By pulling this lever down a cook presses a pusher through the blades of a vegetable slicer; 3,000 are needed a year. Positions are from the pusher's 6 mm pin, with the plane of the hand grip level: the fulcrum, a 6 mm pin between two links, is 112 behind and 9 above; a 6 mm lock pin goes through 98 behind and 18.5 above; and at the end of the stroke the frame's front edge comes to 117 in front and 101 above, on the lever's underside. Fork and links each leave a gap of 17.8 mm, the grip may be at most 470 mm from the fulcrum, a 500 N load at the pusher may ask 180 N of the hand, and the lever must bear 290 N at the grip and being dropped from the top.

A straight arm from pin to grip would pass about 40 mm inside the frame's front edge. The shank therefore climbs steeply from the hub and then runs level to the grip, clearing that edge by 11 mm.

The grip is 389 mm from the fulcrum and the pusher's pin 112 mm, so 500 N needs about 145 N along the hand's arc. The shank is 14 thick and at least about 22 deep. Near the hub, 290 N x 260 mm / (14 x 22²/6) = 67 MPa.

A drop is harsher: I estimate 150 MPa, still to be tested. That calls for A356 treated to T6, with a yield of about 180, in a gravity die casting with draft to both sides.

The hub is 16 thick and the tail 17, so both turn freely in their gaps. The D-shaped handle has a 24 mm bar and a 114 mm wide opening for one hand. Besides the lock pin's hole, the tail has a second spare hole 37 mm from the fulcrum.

The part in CadQuery (millimetres):

```python
"""Lever."""

import cadquery as cq
from math import cos, radians, sin, tan

DRAFT = 1.5  # all castings
LEVER_T, HUB_T, TAIL_T, HUB_R, LEVER_R = 14, 16, 17, 12, 2
TAIL, TAIL_R, TAIL_ANGLE = cq.Vector(112, 9), 11.5, 34
SPARE_HOLES = (17, 37)  # the first meets the links' top holes at 98 degrees of lift: the lock pin goes through all three and holds the pusher up
HANDLE_Z, HANDLE_T, NECK_Y, NECK_W = 124, 24, -160, 15
SHANK_H = 23.4
LEVER_BACK = [(54, 61, 30), (4, 36.5, 27), (-83, HANDLE_Z + SHANK_H / 2, 95)]
LEVER_BELLY = [(-94, HANDLE_Z - SHANK_H / 2, 75), (0, 8.5, 10), (51.5, 36, 18)]
HUB_FRONT, HUB_TOP, HUB_FLAT = -13, 24, 27
HANDLE_X, HANDLE_BAR, GRIP_Y, GRIP_R = 68, 11, -260, 11
SHOULDER_Y, SHOULDER_ANGLE, SHOULDER_R, NECK_R, WINDOW_Y = -209, 30, 10, 16, -195
PIN_HOLE = 6.1


def outline(corners):
    """A closed outline through corners (u, v) or (u, v, radius)."""
    points = [cq.Vector(*c[:2]) for c in corners]
    face = cq.Face.makeFromWires(cq.Wire.makePolygon(points, close=True))
    for point, corner in zip(points, corners):
        if any(corner[2:]):
            vertex = min(face.Vertices(), key=lambda v: (v.Center() - point).Length)
            face = face.fillet2D(corner[2], [vertex])
    return face.outerWire()


def mirrored(corners):
    return [(-u, *rest) for u, *rest in reversed(corners)]


def drafted(wire, up):
    """Half a cast block: the outline drawn up from the parting at z = 0, with draft."""
    return cq.Workplane(obj=wire).toPending().extrude(up, taper=DRAFT)


def upright(wire, thickness, edge):
    """A cast block with its parting on the YZ plane, and with its far edges rounded."""
    return (
        drafted(wire, thickness / 2)
        .faces(">Z").edges().fillet(edge)
        .mirror("XY", union=True)
        .rotate((0, 0, 0), (1, 1, 1), 120)  # x, y, z to y, z, x
    )


ALONG_TAIL = cq.Vector(-cos(radians(TAIL_ANGLE)), sin(radians(TAIL_ANGLE)))
LEVER_HOLES = [cq.Vector(0, 0), TAIL, *(TAIL + ALONG_TAIL * far for far in SPARE_HOLES)]


def lever_casting():
    across, end = cq.Vector(ALONG_TAIL.y, -ALONG_TAIL.x) * TAIL_R, TAIL - ALONG_TAIL * TAIL_R
    tail = [(p.x, p.y, TAIL_R - 0.5) for p in (end - across, end + across)]
    neck = [(NECK_Y - 10, HANDLE_Z + SHANK_H / 2), (NECK_Y - 10, HANDLE_Z - SHANK_H / 2)]
    flat_y = lambda z: (HUB_R + z * sin(radians(HUB_FLAT))) / cos(radians(HUB_FLAT))
    hub = [(HUB_FRONT, HUB_TOP, 3), (HUB_FRONT, -HUB_R, HUB_R), (flat_y(-HUB_R), -HUB_R, HUB_R), (flat_y(HUB_TOP), HUB_TOP, 3)]
    lean = tan(radians(SHOULDER_ANGLE))
    inner, inner_y, far = HANDLE_X - HANDLE_BAR, SHOULDER_Y - HANDLE_BAR * tan(radians(45 - SHOULDER_ANGLE / 2)), GRIP_Y - HANDLE_T / 2
    half = [(NECK_W / 2, NECK_Y), (NECK_W / 2, SHOULDER_Y + (HANDLE_X - NECK_W / 2) * lean, NECK_R), (HANDLE_X, SHOULDER_Y, SHOULDER_R), (HANDLE_X, far),
            (inner, far), (inner, inner_y, 5), (inner - (WINDOW_Y - inner_y) / lean, WINDOW_Y, 10)]
    grip = (
        cq.Workplane("XY")
        .center(0, GRIP_Y)
        .rect(2 * inner + HANDLE_BAR, HANDLE_T)
        .extrude(HANDLE_T / 2, taper=DRAFT)
        .edges(">Z and |X").fillet(GRIP_R)
    )
    handle = (
        drafted(outline(half + mirrored(half)), HANDLE_T / 2)
        .edges(">Z").edges("<Y").fillet(GRIP_R)
        .edges(">Z").edges("not(<Y or >Y)").fillet(LEVER_R)
        .union(grip)
        .mirror("XY", union=True)
    )
    boss = cq.Wire.makeCircle(TAIL_R - LEVER_R - 1, TAIL, cq.Vector(0, 0, 1))
    return (
        upright(outline(tail + LEVER_BACK + neck + LEVER_BELLY), LEVER_T, LEVER_R)
        .union(upright(outline(hub), HUB_T, LEVER_R))
        .union(upright(boss, TAIL_T, 1))
        .union(handle.translate((0, 0, HANDLE_Z)))
    )


pin_holes = cq.Workplane("YZ").pushPoints(LEVER_HOLES).circle(PIN_HOLE / 2).extrude(100, both=True)

result = lever_casting().cut(pin_holes)
```
